This thigh of a 5 g walking insect model turns about a hip centre on a 0.5 mm pin along z, rocks 18 degrees each way along that pin, and is driven by a 0.5 mm lever pin, glued in along -y and ending 2.25 mm from the centre; the body's socket takes a 2.6 mm ball. The knee pin, 0.405 mm across and 1.5 mm long, lies 9.6 mm out, 53 degrees from +x toward +y, and is turned 33 degrees about the thigh's line so that its end nearer -x tips toward +z. On it a shin tongue 0.66 mm thick, or 0.41 mm at its eye beside a 0.40 mm rubber ring squeezed by 28%, bends 140 degrees one way and 115 the other; the foot carries up to 23 mN about 10 mm from the hip, and 40 are made a year.

The hip must swing and rock but not roll. I make its end a 2.6 mm ball with a waisted slot for the pin: 0.58 mm at the waist and opening at 19 degrees each way, one more than the rocking needs. Across the other direction the slot is a running fit of 0.55 mm.

The lever's hole is blind and stops 0.55 mm from the centre. That leaves a floor of 0.17 mm or more, so its glue cannot reach the slot.

The shaft is about 1.8 mm thick by the hip and 1.4 mm near the knee. There it ends in a fork 1.5 mm wide with a 0.70 mm slot: 0.41 for the tongue's eye and 0.29 for the squeezed ring. The cheeks are 0.4 mm, and the slot's flanks are the knee's stops.

With its slants and small count it is printed in resin. The round holes are printed 0.02 mm small and drilled.

The part in CadQuery (millimetres):

```python
"""Right middle femur."""

import math
import cadquery as cq

RIGHT = 1
DRILL_PLAY = 0.05
DRILL_STOCK = 0.02  # printed holes leave this for the drill
CRANK_CONE = 18
LEVER_SPAN = (0.55, 2.25)
COXA_BALL = 2.6
HIP_PIN_D = 0.5
MIDDLE_HIP = (14, 4.1, -52, 127, 33)
PIN_BORE = 0.4
TONGUE_PLAY = 0.04
KNEE = (1.5, 0.7, 0.74, 0.68, 0.36, 0.4)
KNEE_RANGE = (-115, 140)
MIDDLE_FEMUR = 9.6
COXA_FLARE, TROCHANTER = 66, (2.1, 0.9)  # the femur leaves its ball at that angle from its axis, and narrows to this place and radius
FEMUR_SHAPE = [(1.8, 0.85, 0.87, 2), (3.4, 0.88, 0.92, 2.1), (-3, 0.74, 0.78, 2.2), (-1.3, 0.7, 0.72, 2.5)]
HIND_PIN_LENGTH = 3


def polar(r, degrees):
    return r * math.cos(math.radians(degrees)), r * math.sin(math.radians(degrees))


def even(rows, count):
    """Rows at even steps, on curves that pass through the given ones and never overshoot them."""
    flat = [(*r[:4], *(r[4] if isinstance(r[4], tuple) else (r[4], r[4])), r[5]) for r in rows]
    steps = [math.hypot(b[0] - a[0], max(abs(v - u) for u, v in zip(a[1:4], b[1:4]))) for a, b in zip(flat, flat[1:])]
    rates = [[(v - u) / h for u, v in zip(a, b)] for a, b, h in zip(flat, flat[1:], steps)]
    slopes = [rates[0], *([2 * p * q / (p + q) if p * q > 0 else 0 for p, q in zip(a, b)] for a, b in zip(rates, rates[1:])), rates[-1]]
    out = []
    for i in range(count):
        s, k = i * sum(steps) / (count - 1), 0
        while k < len(steps) - 1 and s > steps[k]:
            s, k = s - steps[k], k + 1
        t, h = s / steps[k], steps[k]
        r = [(1 + 2 * t) * (1 - t) ** 2 * a + t * (1 - t) ** 2 * h * p + t * t * (3 - 2 * t) * b + t * t * (t - 1) * h * q for a, b, p, q in zip(flat[k], flat[k + 1], slopes[k], slopes[k + 1])]
        out.append((*r[:4], (r[4], r[5]), r[6]))
    return out


def arch(x, half, high, power, mid):
    """Thirteen evenly spaced points over one half of a section, and their spacing."""
    turns = [k * math.pi / 200 for k in range(201)]
    rise = [abs(math.sin(t)) ** (2 / power) if 0 < k < 200 else 0 for k, t in enumerate(turns)]
    fine = [(x, half * math.copysign(abs(math.cos(t)) ** (2 / power), math.cos(t)), mid + high * r) for t, r in zip(turns, rise)]
    run = [0]
    for a, b in zip(fine, fine[1:]):
        run.append(run[-1] + math.dist(a, b))
    between = []
    for k in range(1, 12):
        s = run[-1] * k / 12
        i = sum(r <= s for r in run) - 1
        t = (s - run[i]) / (run[i + 1] - run[i])
        between.append(tuple(a + (b - a) * t for a, b in zip(fine[i], fine[i + 1])))
    return [cq.Vector(*p) for p in (fine[0], *between, fine[-1])], run[-1] / 12


def outline(x, half, z0, z1, n, mid):
    edges = []
    for high, power in zip((z1 - mid, z0 - mid), n):
        points, step = arch(x, half, high, power, mid)
        ways = [cq.Vector(0, 0, way * math.copysign(step, high)) for way in (1, -1)]
        edges.append(cq.Edge.makeSpline(points, tangents=ways, parameters=list(range(13)), scale=False))
    return cq.Wire.assembleEdges(edges)


def skin(rows, count=20):
    """A smooth solid through the rows."""
    return cq.Workplane(obj=cq.Solid.makeLoft([outline(*r) for r in even(rows, count)]))


def femur_on_coxa(femur, hip, side):
    return femur.rotate((0, 0, 0), (1, 0, 0), side * hip[4]).rotate((0, 0, 0), (0, 0, 1), 180 - side * hip[3])


def fork_end(hinge, x):
    """The last rows of a limb: full at the pin, and rounded off beyond it."""
    width, _, r, *_ = hinge
    return [(x + ahead * r, wide * width / 2, -high * r, high * r, 3, 0) for ahead, wide, high in ((-0.5, 0.98, 0.98), (0, 1, 1), (0.5, 0.96, 0.87), (0.85, 0.82, 0.53), (1, 0.62, 0.2))]


def limb(stations, length, hinge, count):
    return skin([(x + length * (x < 0), half, -high, high, n, 0) for x, half, high, n in stations] + fork_end(hinge, length), count=count)


def pin_hole(x=0.0, z=0.0, d=PIN_BORE):
    return cq.Workplane("XZ", origin=(x, 0, z)).circle((d - DRILL_STOCK) / 2).extrude(HIND_PIN_LENGTH, both=True)


def fork_room(hinge, low, high, x, z=0.0):
    """The pin's seat, and the slot that a tongue sweeps between two angles; its two flanks are the stops."""
    _, slot, r, eye, neck, _ = hinge
    room = cq.Workplane("XZ", origin=(x, 0, z)).circle(eye + TONGUE_PLAY).extrude(slot / 2, both=True)
    sweep = (
        cq.Workplane("XZ", origin=(x, 0, z))
        .polyline([(0, 0), *(polar(4 * r, low + (high - low) * k / 4) for k in range(5))])
        .close()
        .extrude(slot / 2, both=True)
    )
    room = room.union(sweep)
    for angle in (low, high):
        flank = (
            cq.Workplane("XZ", origin=(x, 0, z))
            .transformed(rotate=(0, 0, angle))
            .moveTo(2.5 * r, 0)
            .rect(5 * r, 2 * neck)
            .extrude(slot / 2, both=True)
        )
        room = room.union(flank)
    return room.union(pin_hole(x, z, PIN_BORE + DRILL_PLAY))


def walking_femur(hip, length):
    """The right one, about the centre of its coxa: the hip pin lies along z, and the lever along -y."""
    waist = (HIP_PIN_D + DRILL_PLAY) / 2 / math.cos(math.radians(CRANK_CONE))
    mouth = waist + COXA_BALL * math.tan(math.radians(CRANK_CONE + 1))
    shaft = (
        cq.Workplane("XZ")
        .moveTo(-COXA_BALL / 2, 0)
        .threePointArc(polar(COXA_BALL / 2, (180 + COXA_FLARE) / 2), polar(COXA_BALL / 2, COXA_FLARE))
        .tangentArcPoint(TROCHANTER, relative=False)
        .lineTo(TROCHANTER[0], 0)
        .close()
        .revolve(360, (0, 0, 0), (1, 0, 0))
        .union(limb(FEMUR_SHAPE, length, KNEE, 40))
        .cut(fork_room(KNEE, *(-bend for bend in KNEE_RANGE[::-1]), length))
    )
    crank_room = (
        cq.Workplane("YZ")
        .polyline([(waist, 0), (mouth, COXA_BALL), (-mouth, COXA_BALL), (-waist, 0), (-mouth, -COXA_BALL), (mouth, -COXA_BALL)])
        .close()
        .extrude((HIP_PIN_D + DRILL_PLAY) / 2, both=True)
    )
    lever_hole = (
        cq.Workplane("XZ", origin=(0, -LEVER_SPAN[0], 0))
        .circle((HIP_PIN_D + DRILL_PLAY - DRILL_STOCK) / 2)
        .extrude(COXA_BALL - LEVER_SPAN[0])
    )
    return femur_on_coxa(shaft, hip, RIGHT).cut(crank_room).cut(lever_hole)


result = walking_femur(MIDDLE_HIP, MIDDLE_FEMUR)
```
